- Carries one steered, undriven rear wheel of an outdoor robot.
- Datum: the wheel's middle plane, z outward along the axle.
- Inboard it sits in a kingpin's cross hole, 22 mm in diameter, from z = -96 to z = -60. It never comes out again.
- Two 6003 bearings (17 × 35 × 10) lie at z = -26 to -16 and 14 to 24, with a spacer between their inner rings.
- Outboard of them come an M12 washer, 2.5 mm thick, and an M12 lock nut, 14.4 mm high.
- The wheel's cap closes the space at z = 43.
- Load: 2.1 kN radial at z = 0, which is three times the standing load.
- Outdoors, wet ground.
- Two needed each year.

The load bends the axle most at two places, and I size both. At the kingpin's face, 60 mm from the wheel's middle, the moment is 126 Nm. A 21.9 mm shank gives 122 MPa there. At the inner bearing's shoulder it is 55 Nm on 17 mm, or 114 MPa. S355 carries both with a factor near three, and it welds well, which settles the joint to the kingpin.

The shank runs right through the cross hole and stands 1 mm out at the far side. Its step at z = -26 is the stop for the inner bearing. The seat ends 0.5 mm short of the outer bearing's face, so the washer clamps the ring and not the axle.

The M12 end reaches z = 41.5: just past the lock nut, and 1.5 mm short of the cap. The piece is turned from bar, plain end first, then held there in a collet for seats and thread. Zinc plating follows the welding.

The model, in CadQuery:

```python
"""Stub axle."""

import cadquery as cq

REAR = dict(y=300)  # the rear wheel
BEARING, BEARING_Z = (17, 35, 10), (-26, 14)  # 6003 in the rear hubs
KINGPIN_Y = 222


def turn(points):
    """Revolves the half section (r, z) about z."""
    return cq.Workplane("XZ").polyline(points).close().revolve(360, (0, 0), (0, 1))


def threaded_end(z0, z1, d=12):
    """The half section of a stud from its shoulder; the thread runs out under the washer."""
    return [(d / 2, z0), (d / 2, z1 - 1.3), (d / 2 - 1.3, z1), (0, z1)]


STUB_END = BEARING_Z[1] + BEARING[2] + 17.5

r, root, end = BEARING[0] / 2 - 0.01, KINGPIN_Y - REAR["y"] - 19, BEARING_Z[1] + BEARING[2] - 0.5

result = turn([
    (0, root), (10.45, root), (10.95, root + 0.5), (10.95, BEARING_Z[0]),
    (r, BEARING_Z[0]), (r, end - 0.5), (r - 0.5, end),
    *threaded_end(end, STUB_END),
])
```
